The handle of an exercise arm rolls about its stem by hand. This part joins the handle to the stem's bearings.

Datum: centre of its face on the handle's spine; Z toward the stem, X up the handle.
- The spine has M4 threads at X ±20. The handle's skin is a 53 mm bore along X, its axis 18 mm behind the face, with a 25.4 mm opening round Z.
- Two 6801 bearings (12 × 21 × 5) at Z 13 to 18 and 50 to 55, a spacer between their outer rings.
- Disc springs, 20 mm outside, and their nut lie between Z 0 and 13, and go in from the spine's end. They press the outer rings toward the stem with 290 N.
- This force must reach a friction washer at Z 63, 24.8 mm across.
- A dog on the stem, 70° wide and 6.3 to 10.8 mm from the axis, its outer corners rounded to 1.9 mm, reaches 4.8 mm in past Z 63. It must stop at 100° either way from X.
- 100 N on the grip gives 8.75 N·m at the stop.

Yearly need: 60.

Both bearings sit in one 20.99 mm bore, cut from the spine's end in a single pass, so they line up. The bore stays open to Z 0 for the disc springs, and ends in a shoulder at Z 55. The spring force thus runs through the outer rings into the housing and out to the friction washer, and crosses no ball.

The barrel is 25 mm outside, to pass the skin's opening; 2 mm of wall remains over the bearings. In its far end a recess 5 mm deep, 270° round, gives the 70° dog its 200° of travel. The dog's rounded corners leave about 11.5 mm² of flat contact at a mean radius of 7.5 mm. It sees 8.75 N·m / 7.5 mm = 1.17 kN, or 101 MPa, which 7075-T6 bears easily.

A full round flange would hit the handle's skin. The 4 mm flange is therefore milled to 50 × 26 mm, just enough for two M4 screws. The recess is milled too, and the screw holes are drilled. The rest is turned, and the visible barrel polished.

The part in OpenSCAD (millimetres):

```openscad
// Roll housing. Z runs from the spine to the stem, X up the handle.

$fn = 96;

STEM_L = 160;
ROLL_LIMIT = 100;
SCREW_CLEARANCE = 4.5;
BEARING_OUTSIDE = 21;  // 6801
BEARING_WIDTH = 5;
EDGE = 0.3;
SHOULDER_EDGE = 0.25;
PRESS = 0.01;
TUBE_D = 25;
STEM_SOCKET = 77;
DOG_PLAY = 0.2;
DOG_CORNER = 1.7;
SPINE_X = 18;
FLANGE_T = 4;
FLANGE_SCREW_Z = 20;
ROLL_FRICTION_T = 2;
ROLL_DOG_R = 10.8;
ROLL_DOG_HALF = 35;
ROLL_BEARING_Z = 50;
ROLL_L = STEM_L - SPINE_X - STEM_SOCKET - ROLL_FRICTION_T;
ROLL_DOG_FLOOR = ROLL_L - 5;
BORE_D = 12.4;
FLANGE_L = 2 * FLANGE_SCREW_Z + 10;
eps = 0.01;

// A sector with round outer corners: the recess that the stop dog swings in.
module dog(r, half, corner) {
    offset(r = corner) offset(delta = -corner)
        difference() {
            circle(r);
            polygon([
                [0, 0],
                2 * r * [cos(half), sin(half)],
                2 * r * [cos(half), -sin(half)]
            ]);
        }
}

// The revolved body, with a lead-in at each outer corner.
module turned() {
    flange = FLANGE_L / 2;
    tube = TUBE_D / 2;
    bore = BORE_D / 2;
    seat = (BEARING_OUTSIDE - PRESS) / 2;
    shoulder = (BEARING_OUTSIDE - 3) / 2;
    floor_z = ROLL_BEARING_Z + BEARING_WIDTH;

    rotate_extrude($fn = 192)
        polygon([
            [seat + EDGE, 0],
            [flange - EDGE, 0],
            [flange, EDGE],
            [flange, FLANGE_T - EDGE],
            [flange - EDGE, FLANGE_T],
            [tube, FLANGE_T],
            [tube, ROLL_L - EDGE],
            [tube - EDGE, ROLL_L],
            [bore + EDGE, ROLL_L],
            [bore, ROLL_L - EDGE],
            [bore, floor_z + 1 + EDGE],
            [bore + EDGE, floor_z + 1],
            [shoulder, floor_z + 1],
            [shoulder, floor_z + SHOULDER_EDGE],
            [shoulder + SHOULDER_EDGE, floor_z],
            [seat, floor_z],
            [seat, EDGE]
        ]);
}

module spine_flange() {
    width = TUBE_D + 1;
    hull()
        for (side = [-1, 1])
            translate([side * (FLANGE_L - width) / 2, 0])
                circle(d = width);
}

difference() {
    intersection() {
        turned();
        translate([0, 0, -eps])
            linear_extrude(ROLL_L + 2 * eps)
                spine_flange();
    }

    translate([0, 0, ROLL_DOG_FLOOR])
        linear_extrude(ROLL_L - ROLL_DOG_FLOOR + eps)
            dog(ROLL_DOG_R + DOG_PLAY, ROLL_LIMIT + ROLL_DOG_HALF, DOG_CORNER);

    for (x = [-FLANGE_SCREW_Z, FLANGE_SCREW_Z])
        translate([x, 0, -eps])
            cylinder(d = SCREW_CLEARANCE, h = FLANGE_T + 1);
}
```
